Each of the two drives in a robot's wrist has a shaft that takes 4.5 N m at most from a bevel wheel and hands it to a spur wheel, at 1,000 rpm in oil, reversing constantly, which makes 1,000 shafts a year. With zero at the outer face of the inner bearing, a picked shim fills the first 0.5 mm, the bevel wheel's 10 mm bore with a 3 mm keyway reaches from there to 10 mm, the spur wheel (68 teeth, module 1.25, 20°, 53.125 mm away) spans 48 to 55 mm, and after a second shim the outer bearing begins at 56 mm. Both bearings are 8 mm in bore and 7 mm wide, no press tool can reach their inner rings, and the bevel wheel must keep its place along the shaft to hold its mesh.

The pinion gets 17 teeth, which the centre distance fixes, and is cut in one with the shaft from 16MnCr5. It is 8 mm wide, so it covers the 7 mm wheel. Between the gears the shaft is 14 mm. That is below the pinion's 18.1 mm root, so the hob runs out, and it leaves a 2 mm shoulder all round for the bevel wheel.

The bevel wheel is pressed home on that shoulder, which fixes its place. The first shim then sets the mesh and the second the end float. The seat is 0.018 mm over size and holds roughly 20 N m by friction, several times the load. A key in a seat 1.8 mm deep secures it.

The journals are ground to 7.98 mm. They slide into the bearings over retaining compound, so no pressing force goes through the balls. All seats are ground after case hardening.

The model, in FreeCAD:

```python
"""Cross shaft. z runs along it, outward; the outer face of the inner bearing, the brief's zero, is at z = 10."""

import math
import FreeCAD as App
import Part
from FreeCAD import Vector

LEAD_IN = 0.5
SLIM_PRESS = 0.018
SHIM = 0.5  # pressed journals are k5; this shaft's slide in, CLOSE_PLAY under the bearing's bore
END_FLOAT, CLOSE_PLAY = 0.2, 0.02  # a pilot is g6 in H7
KEYS = {3: (3, 1.8)}  # DIN 6885 by width: height, depth in the shaft
BEARINGS = {  # bore, outside, width, grams, kind
    "608": (8, 22, 7, 12, "C3 ball bearing"),
}
# no anvil reaches these in axes 4 to 6: their journals slide in over bearing-fit retaining compound, so that no press force goes through the balls
SEATS = {size: (bore - CLOSE_PLAY, width) for size, (bore, _, width, *_) in BEARINGS.items()}  # journal, width
WRIST_STAGES = (1.5, 15, 45, 0.1), (1.25, 17, 68, 0.07), (1, 17, 85, 0.06)  # module, pinion, wheel, play; axes 5 and 6: 60 to 1, the first a bevel pair
PRESSURE_ANGLE = 20

WRIST_HALF = 66
BEVEL_FLOOR_Y = 10
CROSS_TEETH = (57, 65)
BEVEL_SEAT = (10, BEVEL_FLOOR_Y + SHIM, 20)
WRIST_KEY = (3, 6)


def polar(r, angle, z=0):
    return Vector(r * math.cos(math.radians(angle)), r * math.sin(math.radians(angle)), z)


def turned(profile):
    """Revolves (radius, z) points round z."""
    points = [Vector(r, 0, z) for r, z in profile]
    half = Part.Face(Part.makePolygon(points + points[:1]))
    return half.revolve(Vector(0, 0, 0), Vector(0, 0, 1), 360)


def tip_d(module, count):
    return module * (count + 2)


def gap_half_angle(module, count, thinning, r):
    """Half the angle of the gap between two involute teeth, at radius r."""
    alpha = math.radians(PRESSURE_ANGLE)
    local = math.acos(min(module * count / 2 * math.cos(alpha) / r, 1))
    tooth = (math.pi / 2 - thinning / module) / count + math.tan(alpha) - alpha - math.tan(local) + local
    return math.degrees(math.pi / count - tooth)


def hob(m, count, thinning, start, end):
    """Cuts involute teeth round z, with a tooth on +x."""
    root, top = m * (count / 2 - 1.25), tip_d(m, count) / 2 - 0.01
    foot = max(root, m * count / 2 * math.cos(math.radians(PRESSURE_ANGLE)))
    radii, pitch, edges = (root, foot, 0.55 * foot + 0.45 * top, top), 360 / count, []

    def flank(gap, side):
        return [polar(r, (gap + 0.5) * pitch + side * gap_half_angle(m, count, thinning, r), start) for r in radii]

    for gap in range(count):
        falling, rising = flank(gap, -1), flank(gap, 1)
        edges += [
            Part.Arc(falling[3], falling[2], falling[1]).toShape(),
            Part.LineSegment(falling[1], falling[0]).toShape(),
            Part.LineSegment(falling[0], rising[0]).toShape(),
            Part.LineSegment(rising[0], rising[1]).toShape(),
            Part.Arc(rising[1], rising[2], rising[3]).toShape(),
            Part.Arc(rising[3], polar(top, (gap + 1) * pitch, start), flank(gap + 1, -1)[3]).toShape(),
        ]
    toothed = Part.Face(Part.Wire(edges)).extrude(Vector(0, 0, end - start))
    return Part.makeCylinder(top + 1, end - start, Vector(0, 0, start)).cut(toothed)


def keyseat(seat_size, key):
    """A DIN 6885 seat on +x, in the middle of a wheel's seat (diameter, from, to)."""
    (d, start, end), (width, length) = seat_size, key
    x, r = d / 2, width / 2
    low = (start + end) / 2 - (length - width) / 2
    high = (start + end) / 2 + (length - width) / 2
    sketch = Part.Wire([
        Part.LineSegment(Vector(x, r, low), Vector(x, r, high)).toShape(),
        Part.Arc(Vector(x, r, high), Vector(x, 0, high + r), Vector(x, -r, high)).toShape(),
        Part.LineSegment(Vector(x, -r, high), Vector(x, -r, low)).toShape(),
        Part.Arc(Vector(x, -r, low), Vector(x, 0, low - r), Vector(x, r, low)).toShape(),
    ])
    return Part.Face(sketch).extrude(Vector(-KEYS[width][1], 0, 0))


def stepped(start, *steps):
    """The profile of a shaft from z = start through steps (diameter, to), with a lead-in at both ends."""
    points, z = [], start
    for d, end in steps:
        points += [(d / 2, z), (d / 2, end)]
        z = end
    first, last = points[0][0], points[-1][0]
    return [
        (0, start), (first - LEAD_IN, start), (first, start + LEAD_IN),
        *points[1:-1],
        (last, z - LEAD_IN), (last - LEAD_IN, z), (0, z),
    ]


def make_cross_shaft():
    """The bevel wheel is pressed home on its shoulder. A picked shim behind the wheel takes its thrust and sets the mesh; a second, under the cover, takes up the end float."""
    module, pinion, _, play = WRIST_STAGES[1]
    (d, start, end), (journal, width) = BEVEL_SEAT, SEATS["608"]
    profile = stepped(
        BEVEL_FLOOR_Y - width,
        (journal, start + END_FLOAT),
        (d + SLIM_PRESS, end),
        (14, CROSS_TEETH[0]),
        (tip_d(module, pinion), CROSS_TEETH[1]),
        (12, WRIST_HALF - SHIM),
        (journal, WRIST_HALF + width),
    )
    shaft = turned(profile)
    shaft = shaft.cut(keyseat(BEVEL_SEAT, WRIST_KEY))
    return shaft.cut(hob(module, pinion, play / 2, *CROSS_TEETH))


result = make_cross_shaft()
Part.show(result)
```
